The back cover of our pressure-sensing capsule must be at an even temperature, or the zero drifts. Design the part that lies on it, spreads the heat and holds the oven's thermistor, a 2.4 mm bead at (10, -18).

The cover is nickel alloy, 4 mm thick, with a flat 43 mm face. Standing on it, with x, y in mm from its centre:

- three M3 weld studs, 6 mm long, 19 mm out at 30, 150 and 270°, with weld beads at the foot. Hex spacers, 5.5 mm across flats, need 4 mm of their thread;
- two brazed sleeves at (-7, 0) and (12.5, 0), with rims 7.5 mm across and 1 mm high;
- a welded cup, 9 mm across, at (0, 12);
- a copper tube at (0, -9), pinched to 5.3 mm wide.

An oven can at 100 °C, with a 53 mm bore, slides over everything. Yearly need: 3,000.

Nickel alloy conducts heat poorly, at about 10 W/mK, so a warm side of the cover would stay warm. A sheet of 5052 aluminium at about 138 W/mK evens it out: 1.9 mm of it carries 138 × 1.9 / (10 × 4) = 6.6 times as much heat sideways as the cover does.

At that thickness the studs keep 4.1 mm of thread for the spacers, which clamp the plate down. It is 51 mm across, which leaves the can 1 mm all round when the plate is centred. The stud holes let it sit up to 0.75 mm off centre, which still leaves 0.25 mm, so the can slides past wherever the plate is clamped. A 52 mm plate would have a gap of only 0.5 mm, and the can could catch its edge by 0.25 mm.

The plate must lie flat on the cover, so every hole clears what stands there. The stud holes are 4.5 mm, which leaves 0.75 mm for the weld bead. The sleeve holes are 9 mm, the cup's 12 mm, and the copper tube's 6.4 mm to pass its pinched end. The thermistor's hole is only 2.5 mm, so a thin film of adhesive ties the bead to the plate. The flat outline is laser cut.

The model, in build123d:

```python
"""Thermal plate."""

from math import cos, radians, sin
from build123d import *

PLAY = 0.1
TRACK_RADII = (7, 12.5)
STUD_R = 19
FEEDS = [(-TRACK_RADII[0], 0), (TRACK_RADII[1], 0)]
SLEEVE_RIM = 7.5
GETTER_AT = (0, 12)
CUP_D = 9
EXHAUST_AT = (0, -9)
EXHAUST_D = 3.2
SPREADER_D = 51  # clears the can's 53 bore even when clamped off centre
SPREADER_T = 1.9
NTC_AT = (10, -18)
NTC_D = 2.4
M4_HOLE = 4.5


def polar(r, angle):
    return r * cos(radians(angle)), r * sin(radians(angle))


THIRDS = (30, 150, 270)
STUDS = [polar(STUD_R, a) for a in THIRDS]
UP = (Align.CENTER, Align.CENTER, Align.MIN)


def rod(d, z0, z1, mode=Mode.ADD):
    with Locations((0, 0, z0)):
        Cylinder(d / 2, z1 - z0, align=UP, mode=mode)


def bore(d, z0, z1, at=((0, 0),)):
    with Locations(*at):
        rod(d, z0, z1, Mode.SUBTRACT)


with BuildPart() as p:
    rod(SPREADER_D, 0, SPREADER_T)
    bore(M4_HOLE, 0, SPREADER_T, STUDS)  # room for the weld beads
    for d, places in ((SLEEVE_RIM + 1.5, FEEDS), (CUP_D + 3, [GETTER_AT]), (2 * EXHAUST_D, [EXHAUST_AT]), (NTC_D + PLAY, [NTC_AT])):
        bore(d, 0, SPREADER_T, places)

result = p.part
```
